We need the bottom of a robot mop's water tank, 50,000 a year. It closes the tank for good, feeds water to the mop below and guides the mop holder.

Heights are from the room's floor, y from the robot's centre.
- The tank is an open-bottomed ABS moulding with its edge at z 14 and its ceiling at z 34.2. The front is flat at y −56, the sides are at x ±58.4 and the rear is an arc of 174.6 mm radius. Its wall is 1.7 mm thick at the edge.
- The mop holder hangs on two 4 mm steel studs at (±38, −124). They slide in silicone bushes, 8 × 7 mm, at z 17 to 24. The studs' 5 mm heads top out at z 27.4 and rise 4 mm more. Springs of 5.4 mm diameter sit below the bushes.
- The holder's ribs rise to z 12.2 and stop on your part.
- Two drip valves fit 4 mm holes at (±30, −108).

A pump puts slight air pressure on the water.

The joint has to stay tight under pressure, so the floor is ABS like the tank and is welded to it ultrasonically. It is a moulded plate, 1.8 mm thick, with its underside at z 12.2, where the mop holder stops. A low rib, 1.5 mm high, runs 0.15 mm inside the tank's wall and centres the plate for welding. If the plate met the tank's edge flat on flat, nothing would start the melt, and the weld couldn't be relied on to be tight. So the plate's top has an energy director, a sharp ridge all round, 0.4 mm high and 0.8 mm wide at its foot. Its crest is 0.85 mm in from the plate's edge, under the middle of the tank's wall, and melts first.

The studs move up into the space that holds water. Two closed towers keep it out, so no sliding seal is needed. Each is stepped inside: 8.4 mm wide for the spring, 7.6 mm to squeeze the 8 mm bush, then 6.2 mm for the stud's head. The head rises to z 31.4 and the bore ends at 31.7. With a 1.6 mm roof the tower stops 0.9 mm below the tank's ceiling.

Only the squeeze holds the bushes when the mop is pulled off, so that needs a test. Two plain 4 mm holes take the valves.

The model, in CadQuery:

```python
"""Tank floor. Two closed towers take the mop's springs, bushes and studs."""

import math
import cadquery as cq

SIDES = (1, -1)


def both(*points):
    """Points on the right, then their mirror images on the left."""
    return [(side * x, y) for side in SIDES for x, y in points]


THIN = 1.8
DRAFT = 0.6
SKIN_DRAFT = 1.0
LAND = 2.8
BIN_X, BIN_Y, BIN_R, BIN_Z = 58.6, -55.9, 174.8, 12.2
BIN_CORNER = 4
TANK_Z = BIN_Z + THIN
VALVE_D = 4
DRIPS = both((30, -108))
CLOTH = 3
MOP_FLOAT = (-2, 4)
MOP_STUDS = both((38, -124))
MOP_STUD_D = 4
MOP_BUSH_D = 8
MOP_BUSH_Z = (17, 24)


def discs(d, points, start, end, draft=0):
    """Round prisms, true at start, drawn to end and narrowing by the draft."""
    return (
        cq.Workplane("XY")
        .workplane(offset=start)
        .pushPoints(points)
        .circle(d / 2)
        .extrude(end - start, taper=draft)
    )


def seat_hole(d, points, floor, mouth, land=LAND):
    """A hole that grips: plain at its floor, and opening toward the mouth."""
    end = floor + math.copysign(land, mouth - floor)
    return discs(d, points, floor, end).union(discs(d, points, end, mouth, -SKIN_DRAFT))


def bin_plan(inset, start, end, draft=0):
    """The bin's outline, drawn through its corner centres and offset out to the inset."""
    x, y, r = BIN_X - BIN_CORNER, BIN_Y - BIN_CORNER, BIN_R - BIN_CORNER
    y_side = -math.sqrt(r**2 - x**2)
    return (
        cq.Workplane("XY")
        .workplane(offset=start)
        .moveTo(-x, y_side)
        .threePointArc((0, -r), (x, y_side))
        .lineTo(x, y)
        .lineTo(-x, y)
        .close()
        .offset2D(BIN_CORNER - inset)
        .extrude(end - start, taper=draft)
    )


BIN_WALL = 2.1
STUD_Z = (CLOTH + 1, MOP_BUSH_Z[1] - MOP_FLOAT[0])
STUD_PROFILE = [(0, STUD_Z[0]), (MOP_STUD_D / 2 - 0.3, STUD_Z[0]), (MOP_STUD_D / 2, STUD_Z[0] + 0.5), (MOP_STUD_D / 2, STUD_Z[1]), (2.5, STUD_Z[1]), (2.5, STUD_Z[1] + 0.5), (1.8, STUD_Z[1] + 1.4), (0, STUD_Z[1] + 1.4)]

ceiling = STUD_PROFILE[-1][1] + MOP_FLOAT[1] + 0.3

rim = bin_plan(BIN_WALL - 0.05, TANK_Z, TANK_Z + 1.5).cut(
    bin_plan(BIN_WALL + 0.9, TANK_Z, TANK_Z + 1.5)
)
# energy director: its crest, 0.05 wide, lies under the middle of the tank's wall
director = bin_plan(0.65, TANK_Z, TANK_Z + 0.4, 43).cut(
    bin_plan(1.45, TANK_Z, TANK_Z + 0.4, -43)
)

floor = (
    bin_plan(0.2, BIN_Z, TANK_Z)
    .union(rim)
    .union(director)
    .union(discs(MOP_BUSH_D + 3.8, MOP_STUDS, TANK_Z, ceiling + 1.6, DRAFT))
    .cut(discs(MOP_BUSH_D + 0.4, MOP_STUDS, BIN_Z, MOP_BUSH_Z[0] - 0.5, DRAFT))
    .cut(seat_hole(MOP_BUSH_D - 0.4, MOP_STUDS, MOP_BUSH_Z[1], MOP_BUSH_Z[0] - 0.5))
    .cut(discs(6.2, MOP_STUDS, MOP_BUSH_Z[1], ceiling, DRAFT))
    .cut(discs(VALVE_D, DRIPS, BIN_Z, TANK_Z))
)

result = floor
```
